Design the panel that closes the bottom of a 3D printer's heated chamber and separates it from the electronics below.

Datum: the middle of the frame, y toward the rear.

- It hangs under four corner brackets, whose M4 screws stand at (±270, ±270). It is lowered between the frame's rails, which leave an opening 560 mm square.
- Cables pass at (±240, 240), each bundle in a rubber grommet made for a 48 mm hole in a 6 mm panel.
- Air is at 65 to 70 °C above and at most 50 °C below; the panel should slow the heat.
- Someone may set down a finished 2 kg part on it.
- The bed's lowest screws come within 5 mm of its top, and the fixed foot of the Z axis stands 0.6 mm above it near the middle of the rear edge, so it must not bow upward.
- Yearly need: 20.

Birch plywood suits this panel: it conducts little heat, takes the warm air, and can be routed from sheet with all its holes in one clamping. Its 6 mm thickness fits the grommets' lips.

The panel is 559 mm square, so it passes between the rails with 0.5 mm free on each side. The corner holes are 5 mm for M4 screws, which leaves 0.5 mm all round for movement as one face warms and dries. Two 48 mm holes take the grommets, with 15.5 mm of wood left to the nearest edge.

For stiffness, take the panel as a beam 559 mm wide on a 540 mm span. 20 N in the middle then bends it 20 × 540³ / (48 × 7000 × 10 060) = 0.9 mm. Held only at its corners it bends both ways and gives about twice as much, some 1.8 mm, but downward, away from the bed. Varnish on the wood slows the uptake of moisture that could bow it upward. Plywood is seldom flat to the 0.6 mm under the Z foot, but the panel is the same either way up: fit it with its hollow face upward.

The part in CadQuery (millimetres):

```python
"""Chamber floor."""

import cadquery as cq

SIDES = (-1, 1)
PROFILE = 20
OUTER = 300  # half the frame's width and depth
INNER = OUTER - PROFILE
RAIL_L = 2 * INNER
PANEL_HOLE_AT, PANEL_GAP = 10, 0.5
PLY = 6
FLOOR_HOLE_AT = 240
FLOOR_HOLE = 48
height = RAIL_L
thickness = PLY
holes = [(s * FLOOR_HOLE_AT, FLOOR_HOLE_AT, FLOOR_HOLE) for s in SIDES]
gap = PANEL_GAP

sheet = (
    cq.Workplane("XY")
    .rect(RAIL_L - 2 * gap, height - 2 * gap)
    .extrude(thickness)
    .edges("|Z")
    .fillet(1)
)
sheet = sheet.cut(
    cq.Workplane("XY")
    .rarray(RAIL_L - 2 * PANEL_HOLE_AT, height - 2 * PANEL_HOLE_AT, 2, 2)
    .circle(2.5)  # 0.5 over the screw all round, for expansion
    .extrude(thickness)
)
for x, y, d in holes:
    sheet = sheet.cut(cq.Workplane("XY").center(x, y).circle(d / 2).extrude(thickness))

result = sheet
```
